The rotor of a two-pole, 4 kW induction motor needs its conducting circuit. It must fill a laminated steel core and join the slots at both ends.

- Core: 75.2 mm across, 130 mm long, with 20 closed slots twisted 15° over its length. Each slot is 14 mm deep, 2.2 mm wide at the bottom and 6.2 mm at the top, which lies 36.6 mm from the axis and has corners of 2 mm radius.
- Beyond each end face: a shaft up to 39 mm across, stationary windings and their insulation from 39 mm radius outward, and 28 mm of free length.
- Synchronous speed 3,000 rpm; at full load no slower than 2,800 rpm.
- The rotor must be balanced afterwards, and should stir the air in the closed motor.
- The foundry stocks one grade of each casting metal; others are ordered by the melt.
- 5,000 a year.

Twisted, closed slots cannot take loose bars, so the metal is die-cast straight into the core and forms bars and end rings in one shot.

With 20 bars and two poles, a ring carries 1/(2 sin 9°) = 3.2 times a bar's current. A bar's section is about 56 mm² and the ring's about 188 mm², so both run at nearly the same current density. The ring is an L: a 6 mm web covers the bar ends out to 37 mm radius, and an inner collar reaches 22 mm from the core. It clears the windings' insulation by 2 mm and the shaft by 1.5 mm.

Ten drafted blades on each ring stir the air. Between them stand ten pegs for riveted balancing washers.

A380 is the stock alloy on the parts list, but it would slip about 390 rpm at full load and miss the speed. The order must therefore specify 99.7% rotor aluminium, estimated at 150 rpm.

CAD program (CadQuery, mm):

```python
"""Rotor cage."""

import cadquery as cq

STACK_L = 130
STATOR_BORE = 76
AIR_GAP = 0.4
BARS = 20
BAR_DEPTH = 14
SKEW = 15
END_RING = 22
RING_WALL = 6
ROTOR_D = STATOR_BORE - 2 * AIR_GAP
WAFTERS = 10


def rotor_bars():
    """The skewed bars of the cage, in closed slots."""
    top = ROTOR_D / 2 - 1
    corners = [(top - BAR_DEPTH, -1.1), (top, -3.1), (top, 3.1), (top - BAR_DEPTH, 1.1)]
    section = cq.Sketch().polygon(corners + corners[:1]).vertices(">X").fillet(2)
    bar = cq.Workplane("XY").placeSketch(section).twistExtrude(STACK_L, SKEW).val()
    return cq.Workplane("XY").newObject(
        [bar.rotate(cq.Vector(0, 0, 0), cq.Vector(0, 0, 1), 360 * k / BARS) for k in range(BARS)]
    )


def end_rings():
    """Each ring has wafters and, between them, pegs on which the balancing washers are riveted."""
    corners = [(21, 0), (21.5, -END_RING), (27, -END_RING), (27.5, -RING_WALL), (36.5, -RING_WALL), (37, 0)]
    section = cq.Sketch().polygon(corners + corners[:1]).vertices("not >Y").fillet(1)
    ring = cq.Workplane("XZ").placeSketch(section).revolve(360, (0, 0, 0), (0, 1, 0))
    wafters = (
        cq.Workplane("XY", origin=(0, 0, 1 - RING_WALL))
        .polarArray(30.5, 0, 360, WAFTERS)
        .rect(10, 3)
        .extrude(RING_WALL + 1 - END_RING, taper=2)
    )
    peg = cq.Solid.makeCone(1.7, 2, 8)
    pegs = (
        cq.Workplane("XY", origin=(0, 0, -RING_WALL - 8))
        .polarArray(32, 180 / WAFTERS, 360, WAFTERS)
        .eachpoint(lambda loc: peg.moved(loc), True)
    )
    return ring.union(wafters).union(pegs).mirror("XY", (0, 0, STACK_L / 2), union=True)


cage = end_rings().union(rotor_bars())

result = cage
```
